- A technician sets a robot's roll joint to zero with a two-pronged gauge. One prong enters the fixed housing; this block receives the other and turns with the joint.
- Datum: the housing's front face and the joint's axis.
- The block stands on a flat, 72 mm from the axis and 34 mm wide, on a disc that runs from 1.5 to 17 mm ahead of the datum face. The next link begins at 17 mm and is larger than the flat.
- Two M4 threads in the flat, 9 mm ahead, at −10 and +1 mm across.
- Gauge prongs: 4 mm, 17 mm apart along the axis. The moving one enters 9 mm ahead, at +11 mm across, from 95 to 100 mm out.
- Hand force only; paint mist and solvent.
- 300 a year.

The block only carries a hole to where the gauge can reach it, so strength decides nothing. I mill it from aluminium 6061-T6: 14.5 mm along the axis, 32 mm across and 26 mm high. That fills the disc's edge with 0.5 mm to spare at each side, and puts the top 98 mm from the axis.

The gauge hole is reamed to 4 mm and 6 mm deep. Both M4 screws stand to one side of it, with their heads sunk 4.5 mm so that the gauge passes over them. Screws of 30 mm reach 8.5 mm into the flat.

There are no dowels. The 4.5 mm holes let the block shift 0.25 mm each way, which is 0.15° at this radius. The true zero must therefore be measured once after the screws are tight. From then on the gauge repeats it, as long as nobody loosens the block.

The same play lets the block turn on the flat. The gauge hole lies 10 mm beyond the nearer screw, and the screws are 11 mm apart, so by itself it could end up 0.25 + 0.5 × 10/11 = 0.7 mm off along the axis, and the gauge then wouldn't enter. The screws therefore stay loose until the disc is on the joint. They are then tightened with two 4 mm pins, 17 mm apart on a bar at most 12 mm wide, in this hole and the housing's; the bar leaves the screws free for the key.

The gauge hole faces the paint mist, and a film of paint would keep the prong out. A 4 mm push-in plug closes it whenever the gauge is away. I take one of polyamide, which withstands paint solvents.

The part in CadQuery (millimetres):

```python
"""Zero block. x runs forward along the joint's axis, with the housing's front face at x = 202; the block stands out from the axis toward -y, and z is across."""

import math
import cadquery as cq

ZERO_D, ZERO_DEPTH = 4, 6  # a pair of holes across each joint takes the two prongs of the mastering gauge at its zero
CLEAR = {3: 3.4, 4: 4.5, 5: 5.5, 6: 6.6, 8: 9, 10: 11, 12: 13.5, 16: 18}
SPOT = {3: 6.5, 4: 8, 5: 10, 6: 11, 8: 15, 10: 18, 12: 20, 16: 32}  # counterbores
POINT = 140

J4_FACE = 205
NECK_X0 = 219
J4_ZERO_Z = 11
J4_FLANGE_X0 = J4_FACE - 1.5
J4_FLAT_Y = -72
ZERO_BLOCK_X0, ZERO_BLOCK_X1, ZERO_BLOCK_Y = J4_FLANGE_X0 + 0.5, NECK_X0 - 0.5, -98
ZERO_BLOCK_BOLTS = [(J4_FACE + 6, z) for z in (-10, 1)]  # tightened with a two-pin bar in the gauge holes of block and housing

block = (
    cq.Workplane("XZ", origin=(0, ZERO_BLOCK_Y, 0))
    .center((ZERO_BLOCK_X0 + ZERO_BLOCK_X1) / 2, 0)
    .rect(ZERO_BLOCK_X1 - ZERO_BLOCK_X0, 32)
    .extrude(ZERO_BLOCK_Y - J4_FLAT_Y)
    .edges("|Y")
    .fillet(2)
)

block = (
    block.copyWorkplane(cq.Workplane("XZ", origin=(0, ZERO_BLOCK_Y, 0)))
    .pushPoints(ZERO_BLOCK_BOLTS)
    .cboreHole(CLEAR[4], SPOT[4], 4.5)
)

# a push-in plug keeps paint out of it
core = ZERO_D - 0.2
foot = ZERO_DEPTH + 0.6  # how far the drill goes on at its full diameter
tip = core / 2 / math.tan(math.radians(POINT / 2))
zero_hole = (
    cq.Workplane("XY", origin=(J4_FACE + 6, ZERO_BLOCK_Y, J4_ZERO_Z))
    .polyline([
        (0, 0),
        (ZERO_D / 2, 0),
        (ZERO_D / 2, ZERO_DEPTH),
        (core / 2, ZERO_DEPTH),
        (core / 2, foot),
        (0, foot + tip),
    ])
    .close()
    .revolve(360, (0, 0, 0), (0, 1, 0))
)

result = block.cut(zero_hole)
```
